Carriages on a level oval conveyor turn through 180° on this plate. A 5 mm guide rail stands on it at 400 mm radius and a matching strip hangs below, both running on straight for 106.3 mm past each end of the bend, and for 55 mm more at reduced height. They share tab positions: 30 mm long, at 22.5° and 67.5° either side of the apex, and halfway along each 106.3 mm run.

From the bend's centre, with x toward the apex, M10 frame screws lie at (-63.8, ±460), (48, ±460), (450, ±78) and (450, 0). A 12 mm roller carries 90 N round the bend on a radius of 373 mm, and on the straight runs 21 mm inside the rail's middle, and the carriage's wall sweeps out to 352 mm. Each end meets a straight plate with a notch 42.2 mm wide and 55 mm deep, centred on the rail. That joint may open by 45 mm as the conveyor wears, and rollers must still cross it. We need eight a year.

Rollers must cross a joint that opens by 45 mm, so each end carries a tongue 55 mm long. At full opening 10 mm still lies in the notch. The tongue's inner edge is 21 mm from the rail's middle, under the middle of the roller's tread, so one plate or the other carries half the tread all the way across. The tongue is 42 mm wide, for 0.1 mm a side, and its tip corners are chamfered 1 mm so that it finds its way in.

The plate is one piece of 5 mm 304, laser-cut. A bend made of segments would add joints under the rollers.

The inner edge is at 358 mm radius: about 6 mm clear of the carriage wall, and 9 mm inside the roller's tread. The outer edge is at 478 mm, beyond the 11 mm screw holes.

The curved slots are 5.2 mm wide, which holds the rail to its radius. They are 31.5 mm long for 30 mm tabs, because a rolled strip does not put its tabs exactly on their angles.

The model, in CadQuery:

```python
"""End plate."""

import math
import cadquery as cq

PITCH = 88.9
LINKS = 80
NOTCHES = 21
RUN_LINKS = (LINKS - NOTCHES) / 2
SHAFT_X = RUN_LINKS * PITCH / 2
RAIL_R = 400
RAIL_T = 5
TRACK_IN = 358
TRACK_OUT = 478
TRACK_T = 5
JOINT_X = 1205
TAB_L = 30
TAB_PLAY = 0.5
FIT_PLAY = 0.2  # across a tab or tongue that locates
TAB_ANGLES = (-67.5, -22.5, 22.5, 67.5)
END_RUN = SHAFT_X - JOINT_X
STUD_R, STUD_PITCH, STUD_COUNT, STUD_CORNER, STUD_APEX = 460, 465, 6, 48, (450, 78)
TAKE_UP = 90  # 2.5 % of the chain: its pin play, its tolerance when new and 2 % of wear
LAP_TRAVEL = TAKE_UP / 2
LAP = LAP_TRAVEL + 10
JOINT_SCREW_X = JOINT_X - STUD_PITCH * (STUD_COUNT - 1) / 2
LOAD_Y = -21
CLEAR = {3: 3.4, 4: 4.5, 5: 5.5, 6: 6.6, 8: 9, 10: 11, 12: 14}
SIDES = (-1, 1)
END_STUDS = [(x, side * STUD_R) for x in (JOINT_SCREW_X - END_RUN, STUD_CORNER) for side in SIDES] + [(STUD_APEX[0], k * STUD_APEX[1]) for k in (-1, 0, 1)]
TONGUE_W = -2 * LOAD_Y

part = (
    cq.Workplane("XY")
    .moveTo(-END_RUN, -TRACK_OUT)
    .lineTo(0, -TRACK_OUT)
    .threePointArc((TRACK_OUT, 0), (0, TRACK_OUT))
    .lineTo(-END_RUN, TRACK_OUT)
    .lineTo(-END_RUN, TRACK_IN)
    .lineTo(0, TRACK_IN)
    .threePointArc((TRACK_IN, 0), (0, -TRACK_IN))
    .lineTo(-END_RUN, -TRACK_IN)
    .close()
    .extrude(TRACK_T)
)
tab_slots = (
    cq.Workplane("XY")
    .pushPoints([(-END_RUN / 2, side * RAIL_R) for side in SIDES])
    .rect(TAB_L + TAB_PLAY, RAIL_T + FIT_PLAY)
    .extrude(TRACK_T)
)
stud_holes = cq.Workplane("XY").pushPoints(END_STUDS).circle(CLEAR[10] / 2).extrude(TRACK_T)
tongues = (
    cq.Workplane("XY")
    .pushPoints([(-END_RUN - LAP / 2, side * RAIL_R) for side in SIDES])
    .rect(LAP, TONGUE_W)
    .extrude(TRACK_T)
)
part = part.cut(tab_slots).cut(stud_holes).union(tongues)
part = part.faces("<X").edges("|Z").chamfer(1)

slot_arc = math.degrees((TAB_L + 3 * TAB_PLAY) / RAIL_R)
arc_slot = (
    cq.Workplane("XZ")
    .moveTo(RAIL_R, TRACK_T / 2)
    .rect(RAIL_T + FIT_PLAY, TRACK_T)
    .revolve(slot_arc, (0, 0, 0), (0, 1, 0))
)
for angle in TAB_ANGLES:
    part = part.cut(arc_slot.rotate((0, 0, 0), (0, 0, 1), angle - slot_arc / 2))

result = part
```
